Main landing leg for a 12 kg unmanned aircraft, lying in one upright plane across the aircraft. It must hold the wheel, act as its axle and be the spring.

Interfaces, x from the centreline and z from the wing's chord plane:
- Mounting block: x = 152 to 238, z = -26 to 0, open above. A flat clamp plate presses from below, from x = 180 to 234.
- Wheel: bore 8, centre at x = 399, z = -206, hub 25.4 wide. Inside it sits a 1.6 mm washer, outside it an 8 mm collar.
- A brace from behind is fixed to the leg 9 to 42 mm above its foot. Assume that it takes half the load.

Load: 400 N upward at the wheel, in a landing at 1 m/s of sink. The leg should give at least 10 mm and spring back.

Outdoors, on wet tracks. Two in each aircraft, 80 a year.

Since leg, spring and axle are to be one, the wheel's 8 mm bore sets the rod. It is bent from 301 spring steel, which stays elastic at high stress and doesn't need plating.

From the clamp's edge to the wheel is 165 mm. Half of 400 N there makes 33 N m, and 33,000 / 50.3 = 656 MPa in the rod. Hard 301 rod this thick yields at roughly 1,000 MPa, so it springs back. If the brace gave no help it would be 1,310 MPa, about the rod's tensile strength and well past its yield, and the leg would stay bent, so the pair needs a drop test. I estimate 12 mm of give.

The inner end turns up 90° at x = 164 and rises to z = 10, so the rod can neither slide out of the block nor roll in it. It runs level to x = 244, slopes down to the foot at x = 376 and turns level again as the axle, which ends at 422, just past the collar.

All bends have a 16 mm radius on the centreline. The axle is straight from x = 384.2, where the washer sits.

The model, in CadQuery:

```python
"""Main leg."""

import cadquery as cq

AXLE_Z = -206
WIRE_D, WIRE_BEND = 8, 16
WIRE_TOP, WIRE_IN_X, KNEE_X, FOOT_X, AXLE_END_X = 10, 164, 244, 376, 422
BLOCK_Z = (-26, 0)
PINCH = 0.2  # the rod stands proud of its groove, so that the clamp squeezes it
WIRE_Z = BLOCK_Z[0] - PINCH + WIRE_D / 2
KNEE, FOOT = cq.Vector(KNEE_X, 0, WIRE_Z), cq.Vector(FOOT_X, 0, AXLE_Z)
LEG_PATH = [
    cq.Vector(WIRE_IN_X, 0, WIRE_TOP),
    cq.Vector(WIRE_IN_X, 0, WIRE_Z),
    KNEE,
    FOOT,
    cq.Vector(AXLE_END_X, 0, AXLE_Z),
]

path = cq.Wire.makePolygon(LEG_PATH).fillet(WIRE_BEND)

result = (
    cq.Workplane("XY", origin=(WIRE_IN_X, 0, WIRE_TOP))
    .circle(WIRE_D / 2)
    .sweep(path)
)
```
